Between a robot's forearm and each of its two side covers a seal must keep out dust and wet wiping, in a gap that closes to 0.8 mm; 300 are needed a year. Measured from the wrist pivot, the opening's edge follows a 44 mm radius round the pivot, 34 mm radii centred 135 mm behind it and 20 mm above and below, and 20 mm radii centred 222 mm behind and 26 mm above and below, while the castings end at 48.9 mm radius round the pivot. M3 screws pass at 223, 147 and 37 mm behind, 45, 52 and 45 mm above and below, and at 45 mm radius ahead, 35° up and down, each through a boss that stands partly in the opening.

Flat nitrile sheet, 1 mm thick, is squeezed by a fifth in the 0.8 mm gap. Nitrile stands grease as well as cleaning water. At 300 a year a laser cuts the outline without a die.

The seal is a closed band 4 mm wide along the opening's edge. At the tip it ends at 48 mm radius, 0.9 mm inside the castings' edge, so it does not squeeze out into view.

Each screw passes through a 3.4 mm hole in an ear on the band, which also holds the limp ring in place while the cover goes on. Six ears are 8.6 mm across. The two at the tip are only 6.4 mm and reach 48.2 mm; full-sized ones would come to 49.3 mm and stick out. The shape is symmetrical, so it cannot be laid in wrong side up.

CAD program (CadQuery, mm):

```python
"""Forearm gasket. The wrist pivot is at x = 435, y = 0, and +x points ahead."""

import math
import cadquery as cq

FOREARM_L = 435  # from the origin to the wrist pivot
GASKET_T = 1
CLEAR = {3: 3.4, 4: 4.5, 5: 5.5, 6: 6.6, 8: 9, 10: 11, 12: 13.5}


def polar(r, degrees, x=0, y=0):
    return x + r * math.cos(math.radians(degrees)), y + r * math.sin(math.radians(degrees))


def outline(circles, inset=0):
    """A closed wire of arcs and their tangents, anticlockwise round circles (x, y, r); a negative r is a hollow."""
    circles = [(x, y, r - inset) for x, y, r in circles]
    pairs = list(zip(circles, circles[1:] + circles[:1]))
    normals = [math.degrees(math.atan2(b[1] - a[1], b[0] - a[0]) - math.acos((a[2] - b[2]) / math.dist(a[:2], b[:2]))) for a, b in pairs]
    x, y, r = circles[0]
    wire = cq.Workplane("XY").moveTo(*polar(r, normals[-1], x, y))
    for k, ((x, y, r), (x2, y2, r2)) in enumerate(pairs):
        sweep = (normals[k] - normals[k - 1]) % 360 - (360 if r < 0 else 0)
        wire = wire.threePointArc(polar(r, normals[k - 1] + sweep / 2, x, y), polar(r, normals[k], x, y))
        wire = wire.lineTo(*polar(r2, normals[k], x2, y2))
    return wire.close()


TIP_SCREW = 3
TIP_EAR_D = 6.4


def make_gasket(window, screws, screw, tips, width=4):
    return (
        outline(window, -width)
        .extrude(GASKET_T)
        .cut(outline(window).extrude(GASKET_T))
        .pushPoints(screws)
        .circle(1.5 * screw - 0.2)
        .extrude(GASKET_T)
        .pushPoints(screws)
        .circle(CLEAR[screw] / 2)
        .cutBlind(GASKET_T)
        .pushPoints(tips)
        .circle(TIP_EAR_D / 2)
        .extrude(GASKET_T)
        .pushPoints(tips)
        .circle(CLEAR[TIP_SCREW] / 2)
        .cutBlind(GASKET_T)
    )


FOREARM_WINDOW = [(213, -26, 20), (300, -20, 34), (FOREARM_L, 0, 44), (300, 20, 34), (213, 26, 20)]
FOREARM_SCREWS = [(x, side * z) for x, z in ((212, 45), (288, 52), (398, 45)) for side in (1, -1)]
FOREARM_TIP_SCREWS = [polar(45, a, FOREARM_L) for a in (-35, 35)]

result = make_gasket(FOREARM_WINDOW, FOREARM_SCREWS, 3, FOREARM_TIP_SCREWS)
```
